A pool cleaner's hose turns and tilts on this hollow ball, whose centre must lie 26 mm above the flat top of the cleaner's tower. That top is 2.5 mm thick with a 48 mm hole and two opposite notches, 10 mm wide, out to radius 27.5. The ball is to lock there by a quarter turn by hand, under two spring catches. A socket of 47.5 mm inside diameter runs on it. The socket's mouth is 53 mm across outside, 8 mm below the ball's centre, and must be free to tilt about 25° every way. Suction pulls the socket down and must not jam it; lifting by the hose pulls up with 40 N. Between 4 and 6 m³/h of gritty pool water passes through. 20,000 a year.

The ball has to slide wet and without grease, so I mould it in acetal, 47 mm in diameter with a 30 mm bore. A waist of about 35 mm above the flange clears the socket's mouth up to about 25°.

If suction seated the socket near the equator, it would wedge there. So the upper ball is cut into pockets between 12 ribs, which carry the socket up to 47° of latitude. The pockets also keep the wall even and take grit.

Below the 63 mm flange, a 47.6 mm plug enters the hole. Two lugs, 9 mm wide and 3 mm thick, turn under the tower's top with 0.2 mm of play. In shear, 40 N on 2 x 9 x 3 mm is under 1 MPa. Two tabs, 78 mm across, give the fingers a grip for the quarter turn.

CAD program (CadQuery, mm):

```python
"""Swivel ball. Hollow ball on a flange; two tabs turn its bayonet lugs under the tower's top.

The origin is the ball's centre, so the tower's flat top lies at z = -26. BALL_Z and the first number in each row of TOWER are heights above the pool's floor.
"""

import cadquery as cq
from math import cos, radians, sin

WALL = 2.5
CORE_DRAFT = 0.6
PLAY = 0.2  # running clearance between mouldings
TOWER = [
    (13, 39.6, 53.6, 4.5, 6),
    (28, 39.4, 53.2, 4.5, 6),
    (43, 39.2, 52.6, 4.5, 6),
    (58, 39.0, 51.7, 4.5, 6),
    (73, 38.7, 50.1, 4.5, 6),
    (88, 38.0, 47.4, 4.5, 6.5),
    (103, 36.6, 43.3, 4.5, 7.5),
    (118, 34.6, 38.3, 4.7, 11),
    (133, 32.2, 32.4, 5.5, 21),
]
TOWER_TOP = TOWER[-1][0]
OUTLET_D = 48
LOCK_W, LOCK_R, LOCK_T = 9, 27, 3  # bayonet lugs
BALL_Z, BALL_R, BALL_BORE = 159, 23.5, 30
FLANGE_R, TAB_R, TAB_W = 31.5, 39, 18
BALL_TOP, BALL_SHELL = 47, 26  # degrees up to its thrust ring, and up to the pockets between its ribs
BALL_RIBS, BALL_POCKET = 12, 11.5  # the pockets reach so far below the centre


def on_ball(latitude):
    return BALL_R * cos(radians(latitude)), BALL_R * sin(radians(latitude))


base, neck, plug = TOWER_TOP - BALL_Z, 17.4, OUTLET_D / 2 - PLAY
low, bore, rim = base - WALL - LOCK_T - 1.2, BALL_BORE / 2, on_ball(BALL_SHELL)[1]
ball = (
    cq.Workplane("XZ")
    .polyline([
        on_ball(-41), (neck, base + 9.2), (neck + 1, base + 7.8), (26.5, base + 6.2), (27.8, base + 4.2),
        (FLANGE_R, base + 1.5), (FLANGE_R, base), (plug, base), (plug, low + 0.6), (plug - 0.6, low),
        (plug - 2.4, low), (plug - 2.6, base + 3.6), (bore, base + 5.6), (bore, base + 8),
        (bore + 0.4, on_ball(BALL_TOP)[1]), on_ball(BALL_TOP),
    ])
    .threePointArc(on_ball(0), on_ball(-41))
    .close()
    .revolve(360, (0, 0, 0), (0, 1, 0))
)

# Suction seats the socket high up, on the ribs and on the bore's end; the pockets keep the wall even and take the grit
pockets = (
    cq.Workplane("XZ")
    .polyline([
        (bore + 1.9, BALL_R), (bore + 2.3, -BALL_POCKET), (bore + 3.5, -BALL_POCKET), (BALL_R - 3.3, -4),
        (BALL_R - 3.1, rim), (BALL_R, rim), (BALL_R, BALL_R),
    ])
    .close()
    .revolve(360, (0, 0, 0), (0, 1, 0))
)
rib = (
    cq.Workplane("XZ")
    .polyline([(-1, -BALL_POCKET), (1, -BALL_POCKET), (0.65, BALL_R), (-0.65, BALL_R)])
    .close()
    .extrude(FLANGE_R, both=True)
)
for k in range(BALL_RIBS // 2):
    pockets = pockets.cut(rib.rotate((0, 0, 0), (0, 0, 1), 360 * (k + 0.5) / BALL_RIBS))
ball = ball.cut(pockets)

# bayonet lugs
lugs = (
    cq.Workplane("XY", origin=(0, 0, base - WALL - PLAY))
    .circle(LOCK_R)
    .circle(plug - 1)
    .extrude(-LOCK_T)
    .intersect(cq.Workplane("XY").box(LOCK_W, 2 * FLANGE_R, 4 * TAB_R))
)
ball = ball.union(lugs)

# keeps the flange's wall even
groove = (
    cq.Workplane("XZ")
    .polyline([(plug, base), (plug + 4.2, base), (plug + 1.8, base + 3), (plug + 0.1, base + 3.8)])
    .close()
    .revolve(360, (0, 0, 0), (0, 1, 0))
    .cut(cq.Workplane("XY").box(LOCK_W + 0.6, 2 * TAB_R, 2 * TAB_R))
)
ball = ball.cut(groove)

# over the lugs, a flute in the plug does so
flute = (
    cq.Workplane("XY", origin=(0, 0, low))
    .placeSketch(cq.Sketch().rect(LOCK_W - 3, 2 * (plug - 1.2)).vertices().fillet(1))
    .extrude(base + 4.2 - low, taper=CORE_DRAFT)
)
ball = ball.cut(flute)

tab = (
    cq.Workplane("XY", origin=(0, TAB_R - 7.5, base))
    .ellipse(TAB_W / 2, 7.5)
    .extrude(3.6)
    .faces(">Z")
    .edges()
    .fillet(1.2)
)
for a in (0, 180):
    ball = ball.union(tab.rotate((0, 0, 0), (0, 0, 1), a))
for s in (1, -1):
    ball = ball.cut(cq.Workplane("XY", origin=(0, s * (TAB_R - 6.5), base + 12.2)).sphere(10))

result = ball
```
